This part ties a robot's wooden boom to the sleeve on which it swings; from the swing axis, x runs out along the boom and y to the side where a soil probe folds. Below lies the 23 mm sleeve with M2 screws at x ±9 and a 12 mm spindle head that rises 1.5 mm into the part, and above are a servo base reaching x 13 and the boom's flat from x 14 to 47, with 3 mm wood screws at x 24 and 37. The folded probe's tail, a tongue 2.4 mm thick under a head 8 mm wide, both centred at y 18.4 and running from x 14.9 to 18.9, must rest here and be held sideways, with 1.5 mm allowed for its change in length, and three leads need an anchor near x 17 on the other side; the boom bears 15 N down at x 199, and 12 are made a year.

Everything here lies in one plane, so a flat laser-cut plate does it, with the screw holes drilled in a jig.

The load sets the thickness. At the inner wood screw the moment is 15 × 175 = 2,625 N·mm on a tongue 16 mm wide, less its countersunk hole. At 3 mm that gives about 155 MPa, and 6061-T6 yields at 240 MPa.

A 26 mm disc covers the sleeve, and its 12.5 mm hole clears the spindle's head. Toward the probe an arm ends in a fork with a notch 5 mm wide and 4 mm deep. The head spans the notch and rests on the plate's top. The tongue has 1.3 mm on each side and 1.9 mm to the notch's floor, and a knock on the folded probe goes into the plate. On the other side a lug with a 4 × 3 mm slot leaves a 4.5 mm bar for a cable tie.

CAD program (CadQuery, mm):

```python
"""Boom plate."""

import cadquery as cq

M2_CLEAR = 2.4
M3_CLEAR = 3.4
WOOD_SINK = 6
SLEEVE_RECESS_D = 12.5
SLEEVE_SCREW_R = 9
BOOM_D = 22
BOOM_SCREWS = (24, 37)
PLATE_T, PLATE_D, TONGUE_W, TONGUE_END = 3, 26, 16, 42
LUG_AT = 17
LUG_W = 10
LUG_OUT = 20
LUG_BAR = 4.5
TIE_SLOT = (4, 3)
REST_AT, REST_END, REST_W, REST_NOTCH = 9, 17, 12, (4, 5)  # the fork in which the folded probe's tail rests, with room for the nylon sheath's scatter and its growth in the warm
SHEATH_GAP = 3
RACK_T = 2
GUIDE_FLOOR = 1.6
GUIDE_PLAY = 0.2
SHEATH_WALL = 1.2
LOOP_H = 2
RACK_Z = GUIDE_FLOOR + GUIDE_PLAY
GUIDE_T = RACK_Z + RACK_T + GUIDE_PLAY
LID_T = LOOP_H + SHEATH_WALL
RACK_MID = RACK_Z + RACK_T / 2
PROBE_Y = BOOM_D / 2 + SHEATH_GAP + LID_T + GUIDE_T
REST_Y = PROBE_Y - RACK_MID

tongue = cq.Workplane("XY").box(TONGUE_END, TONGUE_W, PLATE_T, centered=(False, True, False))
lug = cq.Workplane("XY", origin=(LUG_AT, -LUG_OUT, 0)).box(
    LUG_W, LUG_OUT, PLATE_T, centered=(True, False, False)
)
rest = cq.Workplane("XY", origin=(REST_AT, 0, 0)).box(
    REST_END - REST_AT, REST_Y + REST_W / 2, PLATE_T, centered=False
)
notch = cq.Workplane("XY", origin=(REST_END - REST_NOTCH[0] / 2, REST_Y, 0)).rect(*REST_NOTCH).extrude(PLATE_T)

plate = (
    cq.Workplane("XY")
    .circle(PLATE_D / 2)
    .extrude(PLATE_T)
    .union(tongue)
    .union(lug)
    .union(rest)
    .cut(notch)
)
plate = plate.edges("|Z").edges(">X").fillet(3)
plate = plate.edges("|Z").edges("<Y or >Y").fillet(1)

plate = (
    plate.faces(">Z")
    .workplane(origin=(0, 0, 0))
    .hole(SLEEVE_RECESS_D)
    .pushPoints([(-SLEEVE_SCREW_R, 0), (SLEEVE_SCREW_R, 0)])
    .hole(M2_CLEAR)
    .pushPoints([(LUG_AT, LUG_BAR - LUG_OUT + TIE_SLOT[1] / 2)])
    .rect(*TIE_SLOT)
    .cutThruAll()
)
plate = (
    plate.faces("<Z")
    .workplane(origin=(0, 0, 0))
    .pushPoints([(x, 0) for x in BOOM_SCREWS])
    .cskHole(M3_CLEAR, WOOD_SINK, 90)
)

result = plate
```
